Behind the tilt axis of a quadcopter's camera head, a rear half closes the housing, completes two bearings for 5 mm trunnions and keeps the servo from moving back. Measured from the axis and the centre line, the front half meets it in the upright plane through the axis, 23.2 mm wide and from 11.7 mm below to 12.5 mm above, with holes for 1.4 × 5 mm screws at 4.7 mm either side and 5.9 mm up; the servo, 13.8 mm wide, ends 3.2 mm behind the axis, the trunnions' shoulders stand 12.1 mm either side of the centre line, and a ribbon and three thin wires leave rearward about 6 mm up. The head tilts 90° nose-down in front of a fixed wall 12.7 mm behind the axis, the servo gives up to 12 mN·m, and production is 200,000 a year.

The wall behind decides the shape. A box 7 mm deep with its floor 11.7 mm down would swing its rear corner on √(7² + 11.7²) = 13.6 mm and hit the wall. The floor therefore slopes up to 7.6 mm below the axis at the back, and the largest radius below the axis stays at 11.7 mm.

It is a black ABS moulding with 1.1 mm walls, 0.95 mm in the sloping floor, parted at the seam. Each half bearing is bored 5.15 mm, for 0.15 mm of play.

The screws sit deep in 3 mm wells, on seats 1.1 mm thick, which leaves 3.9 mm of thread in the front half. Both are above the axis, and their 0.1 mm of play each way would alone let the lower edge sit up to 0.1 / 4.7 × 17.6 = 0.37 mm to one side. Two small tongues therefore reach 1.5 mm into the front half near the floor, to line up the lower edge. Nearer the middle they would touch nothing, so their outer sides are 7.2 mm from the centre line, 0.1 mm inside the front half's flanks, and hold the edge to about 0.1 mm either way. The low rib behind each tongue is joined to the side wall.

Two ribs end just behind the servo. The wires leave through a rounded opening 3.2 × 4.4 mm.

The part in build123d (millimetres):

```python
"""Camera back."""

import math
from functools import cache
from build123d import *

WALL = 1.1
DRAFT = 1.0
RIB_DRAFT = 0.6
PLAY = 0.15
CLEAR_D = 1.6
BOSS_D = 3.2
WELL_D = 5.0
WELL_BORE = 3.0
BACK_Y = 7
HEAD_MIDDLE = [(0, -11.7), (8.3, -11.6), (9.1, -0.7), (11.6, 9.6), (9.7, 12.5), (0, 12.5)]
HEAD_BACK = [(0, -7.6), (7.6, -7.6), (8.4, -0.7), (10.4, 8.4), (8.9, 10.6), (0, 10.6)]
HEAD_BOSS_D, HEAD_BOSS_X, TRUNNION_D, JOURNAL_PLAY = 10, 11.9, 5, 0.15
HEAD_SCREW, HEAD_CABLE_Z = (4.7, 5.9), 6
SERVO_HALF = 6.9
SERVO_Y = (-10.3, 3.2)
ALONG_X = Plane(origin=(0, 0, 0), x_dir=(0, 1, 0), z_dir=(1, 0, 0))  # points are (y, z), height is x
ALONG_Y = Plane(origin=(0, 0, 0), x_dir=(1, 0, 0), z_dir=(0, -1, 0))  # points are (x, z), height is -y


def lean(height, angle=DRAFT):
    return abs(height) * math.tan(math.radians(angle))


def whole(half):
    """A half outline and its mirror image across x = 0."""
    return [*half, *((-p[0], *p[1:]) for p in reversed(half) if p[0])]


def both(points):
    return [(s * x, y) for x, y in points for s in (1, -1)]


def pair(*solids):
    return [*solids, *(s.mirror(Plane.YZ) for s in solids)]


def rect(x0, x1, y0, y1, r=0):
    return [(x0, y0, r), (x1, y0, r), (x1, y1, r), (x0, y1, r)]


def corners(points):
    """Each corner of an outline, with the directions in and out, and its radius."""
    at = [Vector(p[0], p[1]) for p in points]
    return [(b, (b - a).normalized(), (c - b).normalized(), p[2] if len(p) > 2 else 0) for a, b, c, p in zip(at[-1:] + at, at, at[1:] + at[:1], points)]


def inset(points, d):
    """The outline moved inward by d."""
    way = math.copysign(1, sum(a[0] * b[1] - a[1] * b[0] for a, b in zip(points, [*points[1:], points[0]])))
    out = []
    for at, u, v, r in corners(points):
        moved = at + Vector(-u.Y - v.Y, u.X + v.X) * (way * d / (1 + u.dot(v)))
        out.append((moved.X, moved.Y, r and max(r - d * way * math.copysign(1, u.cross(v).Z), 0.2)))
    return out


def outline(points, z=0, plane=Plane.XY):
    """A closed wire through points (x, y) or (x, y, corner radius), at height z over the plane."""
    ends, edges, up = [], [], Vector(0, 0, z)
    for at, u, v, r in corners(points):
        half = math.radians(u.get_angle(v)) / 2
        back = r * math.tan(half)
        ends.append((at - u * back + up, at + (v - u).normalized() * (r / math.cos(half) - r) + up if r else None, at + v * back + up))
    for (a, middle, b), following in zip(ends, ends[1:] + ends[:1]):
        edges += [Edge.make_three_point_arc(a, middle, b)] if middle else []
        edges.append(Edge.make_line(b, following[0]))
    return plane.from_local_coords(Wire(edges))


def prism(points, z0, z1, draft=0, plane=Plane.XY):
    """The outline at z0, drawn to z1 and narrowing by the draft on the way."""
    if not draft:
        return Solid.extrude(Face(outline(points, z0, plane)), plane.z_dir * (z1 - z0))
    return Solid.make_loft([outline(points, z0, plane), outline(inset(points, lean(z1 - z0, draft)), z1, plane)], ruled=True)


def pin(d, at, z0, z1, draft=0, plane=Plane.XY):
    """A round of diameter d at z0, drawn to z1 and narrowing by the draft on the way."""
    base = Plane(plane.from_local_coords((at[0], at[1], z0)), x_dir=plane.x_dir, z_dir=plane.z_dir * math.copysign(1, z1 - z0))
    return Solid.make_cone(d / 2, d / 2 - lean(z1 - z0, draft), abs(z1 - z0), base) if draft else Solid.make_cylinder(d / 2, abs(z1 - z0), base)


def boss(at, tip, root, d=BOSS_D, plane=Plane.XY):
    return pin(d, at, tip, root, -RIB_DRAFT, plane)


def counterbore(at, seat, way, depth, plane=Plane.XY):
    """Room for a screw's head behind its seat, and the clearance hole on the way it points."""
    return [pin(WELL_BORE, at, seat, seat - way * depth, -RIB_DRAFT, plane), pin(CLEAR_D, at, seat, seat + way * (WALL + 0.01), 0, plane)]


def head_outline(half, y, wall=0):
    """Straight flanks, and a top and bottom that bow."""
    at = [Vector(p[0], y, p[1]) for p in inset(whole(half), wall)]
    bow = lambda a, b, c: Edge.make_three_point_arc(a, b, c) if abs(a.Z - b.Z) > 0.05 else Edge.make_line(a, c)
    return Wire([bow(at[9], at[0], at[1]), *(Edge.make_line(at[k], at[k + 1]) for k in (1, 2, 3)), bow(*at[4:7]), *(Edge.make_line(at[k], at[k + 1]) for k in (6, 7, 8))])


def head_skin(end, end_y, wall=0):
    """One half of the head, from the tilt axis to its end; with a wall, the room inside it."""
    y = end_y - math.copysign(wall * (2 if end_y < 0 else 1), end_y)
    t = y / end_y
    return Solid.make_loft([head_outline(HEAD_MIDDLE, 0, wall), head_outline([(a + (c - a) * t, b + (d - b) * t) for (a, b), (c, d) in zip(HEAD_MIDDLE, end)], y, wall)], ruled=True)


def head_bosses(way):
    """The halves of the two bearing bosses that belong to one half of the head."""
    with BuildPart() as bosses:
        add(pin(HEAD_BOSS_D, (0, 0), SERVO_HALF + 1.5, HEAD_BOSS_X + 1, 0, ALONG_X))
        add(prism(rect(-HEAD_BOSS_X, HEAD_BOSS_X, -9, 9), 0, -6 * way, DRAFT, ALONG_Y), mode=Mode.INTERSECT)
    return pair(bosses.part)


def head_bore():
    return pin(TRUNNION_D + JOURNAL_PLAY, (0, 0), SERVO_HALF, HEAD_BOSS_X + 1, 0, ALONG_X)


@cache
def make_camera_back():
    side, floor = HEAD_MIDDLE[1][0] - WALL, HEAD_MIDDLE[1][1] + WALL + 0.2  # the tongues' outer sides and undersides
    with BuildPart() as room:
        add(head_skin(HEAD_BACK, BACK_Y, WALL))
        add([boss(at, 0, -BACK_Y, WELL_D, ALONG_Y) for at in both([HEAD_SCREW])], mode=Mode.SUBTRACT)
        # ribs behind the servo, and low ribs that join the tongues to the side walls
        add(pair(prism(rect(1.9, 3.1, -12, 1.5), -SERVO_Y[1] - PLAY / 2, -BACK_Y, -RIB_DRAFT, ALONG_Y), prism(rect(side - 0.8, 12, -12, floor + 2), 0, -BACK_Y, -RIB_DRAFT, ALONG_Y)), mode=Mode.SUBTRACT)
    with BuildPart() as half:
        add(head_skin(HEAD_BACK, BACK_Y))
        add(head_bosses(1))
        add([room.part, *pair(head_bore())], mode=Mode.SUBTRACT)
        # tongues just inside the front half's flanks
        add(pair(prism(rect(side - 0.8, side, floor, floor + 2), 0, 1.5, DRAFT, ALONG_Y)))
        add([hole for at in both([HEAD_SCREW]) for hole in counterbore(at, -WALL, 1, BACK_Y, ALONG_Y)], mode=Mode.SUBTRACT)
        add(prism(rect(-1.6, 1.6, HEAD_CABLE_Z - 2.2, HEAD_CABLE_Z + 2.2, 0.8), -BACK_Y + 2, -BACK_Y - 1, 0, ALONG_Y), mode=Mode.SUBTRACT)
    return half.part


result = make_camera_back()
```
